Air enters a mower's engine bay through decorative openings in its curved hood. Something behind them must keep out stones and coarse clippings larger than 5 mm.

The hood is 1.5 mm steel with an outside radius of 720 mm. Positions are s, along the arc forward from its crown, and x from the middle:
- three rows, 35 mm long, centred at s 121, 179 and 237, within x 148 to 305 on both sides;
- a middle opening at s 224 to 259, out to x 134;
- two at s 300 to 378, x 133 to 299;
- one curved opening at s 378 to 424, out to about x 168.

The piece lies against the hood's inside and stays there for life, in rain, dust and vibration. 300 machines a year.

One sheet behind all the openings is quicker to place than ten small screens. It runs from s 76 to 432 and to x 318 on each side, so it overlaps the outermost openings by 8 mm or more, which is room for tack welds.

I choose perforated 0.8 mm DC01. It rolls easily to the hood's inside radius of 718.5 mm and takes the same coating as the hood. That coating does not reach in where the two sheets lie on each other, so both touching faces get weld-through zinc primer before the mesh is tacked in. Woven wire would fray at its cut edges and is harder to weld.

The holes are 4 mm square at 7 mm pitch. That stops a 5 mm stone, leaves 3 mm bars and opens 16 / 49, about a third, of each field. Only the areas behind the openings are perforated; the rest stays plain and stiff.

There are 1582 equal holes, a job for a turret press with one small tool, where a laser would have to pierce each one. The blank is punched flat and rolled afterwards.

The model, in build123d:

```python
"""Hood mesh, placed as in the machine: x = 0 is the middle, -y is forward, and the outside of the hood's crown is at y = -162, z = 620."""

from math import cos, degrees, radians, sin
from build123d import *

SIDES = (1, -1)  # left, right
X = Vector(1, 0, 0)
SHEET = 1.5
TOP_Z = 620
HOOD_R = 720
CROWN_Y = -162
HOOD_AXIS_Z = TOP_Z - HOOD_R
VENT_X = (148, 305)
VENT_S = 121
VENT_PITCH = 58
EYE_S = 339
SMILE_S = 424
MESH_T, MESH_X, MESH_S, MESH_HOLE, MESH_PITCH = 0.8, 318, (76, 432), 4, 7
MESH_FIELDS = [(side * x, s, across, along) for side in SIDES for x, s, across, along in
               [*((sum(VENT_X) / 2, VENT_S + k * VENT_PITCH, 22, 5) for k in range(3)), (214, EYE_S, 23, 11)]]
MESH_FIELDS += [(0, VENT_S + 2 * VENT_PITCH + 4, 36, 5), (0, SMILE_S - 14, 44, 4), (0, SMILE_S - 35, 30, 2)]


def polar(r, angle, centre=(0, 0)):
    return centre[0] + r * cos(radians(angle)), centre[1] + r * sin(radians(angle))


def on_hood(angle, inside=0):
    return polar(HOOD_R - inside, 90 + angle, (CROWN_Y, HOOD_AXIS_Z))


def hood_plane(s, inside=0):
    """The plane that touches the hood s along its arc; its y points forward."""
    angle = degrees(s / HOOD_R)
    return Plane((0, *on_hood(angle, inside)), -X, (0, *polar(1, 90 + angle)))


first, last = (degrees(s / HOOD_R) for s in MESH_S)
with BuildPart() as part:
    with BuildSketch(Plane.YZ):
        with BuildLine():
            for inside in (SHEET, SHEET + MESH_T):
                ThreePointArc(on_hood(first, inside), on_hood((first + last) / 2, inside), on_hood(last, inside))
            for angle in (first, last):
                Line(on_hood(angle, SHEET), on_hood(angle, SHEET + MESH_T))
        make_face()
    extrude(amount=MESH_X, both=True)
    scale_s = HOOD_R / (HOOD_R - SHEET - MESH_T / 2)
    with Locations(*(hood_plane(s + (j - (along - 1) / 2) * MESH_PITCH * scale_s, SHEET).location * Pos(x + (i - (across - 1) / 2) * MESH_PITCH, 0)
                     for x, s, across, along in MESH_FIELDS for i in range(across) for j in range(along))):
        Box(MESH_HOLE, MESH_HOLE, 4, mode=Mode.SUBTRACT)

result = part.part
```
